- One of three jaws that hold a sample tube upright while a robot unscrews its cap.
- Datum: the chuck's axis and the top of the jaw's slide, with the slide at home.
- The slide is a bar 10 mm wide that ends 39 mm from the axis and stands 2 mm above the chuck's body (80 mm diameter). It has M3 threads at 29.5 and 36 mm.
- From home it moves 3 mm inward and 7.5 mm outward. Stops end its travel both ways. Tubes measure 13 to 30 mm.
- A rubber pad, 12 x 30 x 1 mm, is glued to the gripping face.
- The lowest caps begin 64 mm above the datum; stay at least 5 mm below them.
- Force: 50 N outward at the pad, 20 N sideways.
- Spills and disinfectant. 120 a year.

The pad's surface lies 8.5 mm from the axis at home, and the metal face behind the 1 mm pad at 9.5 mm. So the pads close to 11 mm and open to 32 mm: each slide has 1 mm left to squeeze the thinnest tube, and the thickest goes in with 1 mm to spare at each pad. The rest is an L of aluminium: a foot on the slide and an upright for the pad, milled on its side from bar and painted.

- **Upright.** It ends 43 mm above the slide, well below the caps, and is 12.5 mm thick. With 50 N at the pad's top edge, its root sees about 4 N/mm².
- **Width, 16 mm.** It backs the whole pad, and with the chuck closed still leaves about 3 mm between neighbouring jaws.
- **Foot.** A slot 10.1 mm wide and 1.8 mm deep keys it on the bar, so the sideways force doesn't rest on the screws. The slot is masked before painting, as a coat of 0.05 mm on each side would take up all its play. The sole stays 0.2 mm off the body. Two 3.4 mm holes lie behind the upright, where a driver reaches them from above.
- **Inner corner.** A 4.5 mm radius joins foot and upright.

CAD program (build123d, mm):

```python
"""Chuck jaw. Keyed on its slide, whose top, the brief's datum, lies at z = 12; x runs outward from the chuck's axis."""

from types import SimpleNamespace as Sizes
from build123d import *

CHUCK = Sizes(at=(186, 192), disc=(134, 15), body=(80, 10), can=(56, 70), screw_r=34, angles=(-30, 90, 210), screws=[(0, -55), (0, 55)], stroke=(-3, 7.5), pitch_r=8)
CHUCK_SLIDE = Sizes(start=12, foot=(30, 14, 2), bar=(39, 10, 6), top=12)  # foot and bar: outer end, width and underside
CHUCK_JAW = Sizes(face=9.5, back=22, w=16, foot=20, top=55, screws=(29.5, 36), pad=(12, 30))
CLEAR = {2: 2.4, 2.5: 2.9, 3: 3.4, 4: 4.5, 5: 5.5, 6: 6.6, 8: 9, 10: 11}
CUT = Mode.SUBTRACT


def outline(points):
    """A face from its corners; a third number is that corner's radius or, if negative, its chamfer."""
    with BuildSketch() as sketch:
        Polygon(*[p[:2] for p in points], align=None)
        for x, y, size in [p for p in points if len(p) > 2]:
            corner = sketch.vertices().sort_by_distance((x, y, 0))[0]
            fillet(corner, size) if size > 0 else chamfer(corner, -size)
    return sketch.sketch


def turned(profile, mode=Mode.ADD, at=Pos()):
    """Revolves an outline of (diameter, z) corners about the z of at."""
    plane = Plane(at)
    revolve(at * (Plane.XZ * outline([(d / 2, *rest) for d, *rest in profile])), Axis(plane.origin, plane.z_dir), mode=mode)


def prism(face, z0, z1, mode=Mode.ADD, at=Pos()):
    """Extrudes a face, or an outline's corners, between two levels of at."""
    face = outline(face) if isinstance(face, list) else face
    extrude(at * Pos(0, 0, z0) * face, z1 - z0, dir=Plane(at).z_dir, mode=mode)


def block(xs, ys, zs, mode=Mode.ADD, at=(Pos(),), r=0):
    (x0, x1), (y0, y1) = sorted(xs), sorted(ys)
    face = outline([(x, y, r) if r else (x, y) for x, y in ((x0, y0), (x1, y0), (x1, y1), (x0, y1))])
    for place in at:
        prism(face, *sorted(zs), mode, place)


def both(size):
    return -size / 2, size / 2


def bored(places, profile):
    """One hole at each place: profile is (diameter, depth) from the mouth down to the axis."""
    with BuildPart() as tool:
        turned([(0, -profile[0][1]), *[(d, -depth) for d, depth in profile]])
    with Locations(*places):
        add(tool.part, mode=CUT)


def holes(places, d, depth):
    bored(places, [(d, -0.5), (d, depth), (0, depth)])


def jaw_screws(z):
    return [Pos(r, 0, z) for r in CHUCK_JAW.screws]


JAW_SOLE, JAW_SLOT = CHUCK.body[1] + 0.2, CHUCK_SLIDE.bar[1] + 0.1

jaw, end = CHUCK_JAW, CHUCK.body[0] / 2
with BuildPart() as part:
    prism([(jaw.face, JAW_SOLE), (end, JAW_SOLE), (end, jaw.foot, -1), (jaw.back, jaw.foot, 4.5), (jaw.back, jaw.top, -1), (jaw.face, jaw.top, -2)], *both(jaw.w), at=Plane.XZ.location)
    block((0, end), both(JAW_SLOT), (JAW_SOLE, CHUCK_SLIDE.top), CUT)
    holes(jaw_screws(jaw.foot), CLEAR[3], jaw.foot - CHUCK_SLIDE.top)

result = part.part
```
